A small quadcopter clamps its four 5 mm thick arms between two plates, and this is the lower one, which also runs forward to carry the camera cage. Measured from the craft's centre, each arm has an M3 screw 18.7 mm out and 7 mm fore or aft; the front arms have a second one 12.5 mm out and 25 mm ahead, the rear arms 14.5 mm out and 25 mm behind, and the cage's two feet take M3 screws 12.5 mm out and 68 mm ahead. Above the plate, the heads of four M3 screws on a 30.5 mm square must stay within reach of a 2.5 mm key from below; each arm brings up to 1.4 N m of bending to the clamp, the nose takes the first blow in a crash, and 300 are needed a year.

The plate has to tie ten screws together in one plane and survive being hit, at low mass. I rout it from 2.5 mm phenolic laminate: flat sheet needs no tooling at 300 a year, and a broken plate is cheap to replace.

The outline is about 50 mm wide where the arms are clamped and narrows to 28.6 mm along the nose. Four slots lighten the nose and leave a 6 mm rib in the middle and 5.7 mm rails outside, so the cage's feet are still tied back along three lines. Four windows lie under the 30.5 mm square, so a key reaches each screw head without the clamp being opened. Further windows near the centre save mass.

The M3 holes are 3.2 mm. No window corner is tighter than 1.1 mm in radius, so a 2 mm cutter makes them all.

CAD program (CadQuery, mm):

```python
"""Bottom plate."""

import math
import cadquery as cq

PLATE_T = 2.5
M3_HOLE = 3.2
POST_X = 12.5
FRONT_POST = (POST_X, -25)
MID_POST = (14.5, 25)
ROOT_SCREW = (18.7, 7)
FOOT_SCREW = (POST_X, -68)
BOTTOM_HALF = [(6, -72, 3), (9, -74.6, 2), (15, -74.6, 2.5), (17, -70, 4), (17, -64, 3), (14.3, -59, 12), (14.3, -42, 5), (17.3, -38.5, 2), (17.5, -29, 6),
               (25.2, -15, 5), (24.2, -7, 30), (24.2, 7, 30), (25.2, 13.5, 5), (21, 23, 12), (17, 29.6, 4)]
NOSE_SLOTS = [[(3, -64.6, 1.1), (8.6, -59, 2), (8.6, -49.5, 1.1), (3, -49.5, 1.1)],
              [(3, -47.6, 1.1), (8.6, -42, 2), (8.6, -32, 1.1), (3, -33, 1.1)]]
NOSE_HOLE, SPARE_D = (14.2, -36.5), 2
STACK_WINDOW = [(7.2, 14.8, 1.1), (14.5, 12, 2), (18.2, 13, 1.1), (18.2, 16.6, 1.5), (14.5, 19.4, 1.5)]
END_WINDOW_HALF = [(2.6, 15.6, 1.1), (6.2, 21.2, 1.3)]
STRAP_WINDOW_HALF = [(0, 5, 2.5), (2.6, 3.5, 1.5), (11.5, 3.5, 1.1), (6.8, 9.6, 2)]
CENTRE_HOLE = 2.5


def profile(corners):
    """A closed outline through corners, each rounded to its radius."""
    outline = cq.Workplane("XY")
    for i, (x, y, r) in enumerate(corners):
        before, after = corners[i - 1], corners[(i + 1) % len(corners)]
        p = cq.Vector(x, y)
        a, b = (cq.Vector(*before[:2]) - p).normalized(), (cq.Vector(*after[:2]) - p).normalized()
        half = a.getAngle(b) / 2
        back = r / math.tan(half)
        start, end = p + a * back, p + b * back
        middle = p + (a + b).normalized() * (r / math.sin(half) - r)
        outline = outline.lineTo(start.x, start.y) if i else outline.moveTo(start.x, start.y)
        outline = outline.threePointArc((middle.x, middle.y), (end.x, end.y))
    return outline.close()


def flipped(corners, sx=-1, sy=1):
    return [(sx * x, sy * y, *rest) for x, y, *rest in corners]


def whole(half):
    """An outline that is symmetric about the y axis."""
    return half + flipped([c for c in half[::-1] if c[0]])


def pair(*spots):
    return [(s * x, y) for x, y in spots for s in (1, -1)]


def four(x, y):
    return pair((x, y), (x, -y))


BOTTOM_PLATE = (whole(BOTTOM_HALF),
                [*NOSE_SLOTS, *map(flipped, NOSE_SLOTS), *(flipped(STACK_WINDOW, *s) for s in four(1, 1)),
                 *(flipped(whole(w), 1, s) for w in (END_WINDOW_HALF, STRAP_WINDOW_HALF) for s in (1, -1))],
                {M3_HOLE: pair(FOOT_SCREW, FRONT_POST, MID_POST) + four(*ROOT_SCREW), CENTRE_HOLE: [(0, 0)], SPARE_D: pair(NOSE_HOLE)}, PLATE_T)


def flat_piece(outline, windows, holes, thickness):
    plate = profile(outline).extrude(thickness)
    for w in windows:
        plate = plate.cut(profile(w).extrude(thickness))
    for d, spots in holes.items():
        plate = plate.faces(">Z").workplane(origin=(0, 0, 0)).pushPoints(spots).hole(d)
    return plate


result = flat_piece(*BOTTOM_PLATE)
```
